A hand lever locks the folding arm of a spray drone. This part is the pivot between the lever and the arm.

- The lever's two cheeks measure 34 mm over their outer faces, with a 14 mm gap between them.
- A lug of the arm, 13.6 mm wide, stands in that gap.
- Cheeks and lug have aligned 6 mm holes.
- The shut lever pulls with 2 kN across the pivot.
- The lever turns at every folding, by hand, without grease.
- It must stay in place under vibration, yet come out in a district workshop when an arm is changed.
- Water, dust and fertiliser reach it.
- 960 a year.

With cheeks on both sides of the lug the pin works in double shear. At 5.9 mm diameter each face has 27.3 mm², so 2 kN gives 37 MPa. Bending asks far more. With the load spread evenly over the lug and the two 10 mm cheeks, the moment at the pin's middle is 1 kN × (5 + 0.2 + 3.4) mm = 8.6 N m. On a section modulus of 20.2 mm³ that gives 427 MPa. Wear and corrosion point to 420 stainless steel, turned and hardened. The hardening is needed for strength too: annealed, this steel yields at about 345 MPa and the pin would bend; hardened, it yields above 1000 MPa.

The 0.1 mm of play in the 6 mm holes leaves room for slight growth in hardening, and the latch's pull takes it up.

A 10 mm head, 2.5 mm thick, stops one end. At the other a groove of 5 mm diameter takes an E-clip, which a workshop can pull off. The groove starts 34.2 mm from the head, 0.2 mm beyond the cheeks, so the clip never pinches the lever. The end is chamfered to find its way through three holes.

The part in CadQuery (millimetres):

```python
"""Latch pin."""

import cadquery as cq

LATCH_PIN_D = 6
PIN_PLAY = 0.1
LEVER_HEAD_W = 34


def pin_profile(d, grip):
    """A headed pin with the groove for a DIN 6799 clip; the head bears on z = 0."""
    r, groove, clip = (d - PIN_PLAY) / 2, {6: 2.5, 8: 3}[d], -grip - 0.2
    end = clip - 0.8 - 2
    return [(0, 2.5), (d / 2 + 1.4, 2.5), (d / 2 + 2, 1.9), (d / 2 + 2, 0), (r, 0), (r, clip), (groove, clip), (groove, clip - 0.8), (r, clip - 0.8), (r, end + 0.5), (r - 0.5, end), (0, end)]


pin = (
    cq.Workplane("XZ")
    .polyline(pin_profile(LATCH_PIN_D, LEVER_HEAD_W))
    .close()
    .revolve(360, (0, 0, 0), (0, 1, 0))
)

result = pin
```
